Loses no caps: that is this part's task. It ties the screw cap of a drone's spray tank to the filler neck.
- Heights are from the top of the neck's flange, on the neck's axis.
- Neck: 106 mm across, with a thread of 110 mm above. The closed cap's lower edge stands at 2.5 mm, so the part must pass under it.
- Cap: 119 mm across its grips, flat top at 33.5 mm. On its centre stands a button with a shank of 11.4 mm and a head of 27 mm; there is 1.8 mm under the head.
- The cap takes three turns to come off, must turn freely on the strap, and should then hang beside the neck, clear of the mouth.
- It is fitted by hand: over the neck's thread, and under the button before that is pushed into the cap.
- Sun, cold mornings, pesticides; flexed at every refill.
- 4,000 a year.

A flat piece with a hole at each end does the job, so it is die-cut from 1.5 mm polypropylene. PP stands repeated bending and spray chemicals. Sun and cold call for the right grade: an impact copolymer, black and UV-stabilised. Homopolymer turns brittle near 0 °C, and PP without a stabiliser cracks in the sun; either would lose the cap.

The ring goes round the neck. Its 108 mm bore stretches by under 2 % to pass the 110 mm thread, then runs loose on the 106 mm neck. At 1.5 mm thick it leaves 1 mm below the cap. The eye, 12 mm in bore and 31 outside, turns on the button's shank while the cap is unscrewed.

A band 15 mm wide joins them. It runs out to 81 mm from the axis, well clear of the cap's 59.5 mm radius, and turns back over the top in a bend of 16 mm inside radius. The bend is set hot over a form, so the strap lies in place when the cap is shut. Stretched out, it puts the cap's centre about 215 mm from the neck's, where 119 would just clear.

CAD program (build123d, mm):

```python
"""Cap strap. A ring round the neck and an eye on the cap's hub, tied by a band that is bent back on itself."""

from build123d import *

NECK_H = 33
NECK_FLANGE = (113, 5)
CAP_H = 31
CAP_TOP = 3.5
SEAL_SQUEEZED = 2
CAP_Z = NECK_H + SEAL_SQUEEZED + CAP_TOP - CAP_H
STRAP_W, STRAP_T, STRAP_REACH, STRAP_EYE, STRAP_RING = 15, 1.5, 81, (31, 12), (119, 108)  # the ring is stretched over the neck's thread
STRAP_R = (CAP_Z + CAP_H - NECK_FLANGE[1] - STRAP_T) / 2

rise = 2 * STRAP_R + STRAP_T
with BuildPart() as strap:
    for z, (outside, bore) in ((0, STRAP_RING), (rise, STRAP_EYE)):
        with BuildSketch(Plane.XY.offset(z)):
            Circle(outside / 2)
            Rectangle(STRAP_REACH, STRAP_W, align=(Align.MIN, Align.CENTER))
            Circle(bore / 2, mode=Mode.SUBTRACT)
        extrude(amount=STRAP_T)
    with BuildSketch(Plane.YZ.offset(STRAP_REACH)):
        Rectangle(STRAP_W, STRAP_T, align=(Align.CENTER, Align.MIN))
    revolve(axis=Axis((STRAP_REACH, 0, STRAP_R + STRAP_T), (0, -1, 0)), revolution_arc=180)

result = strap.part
```
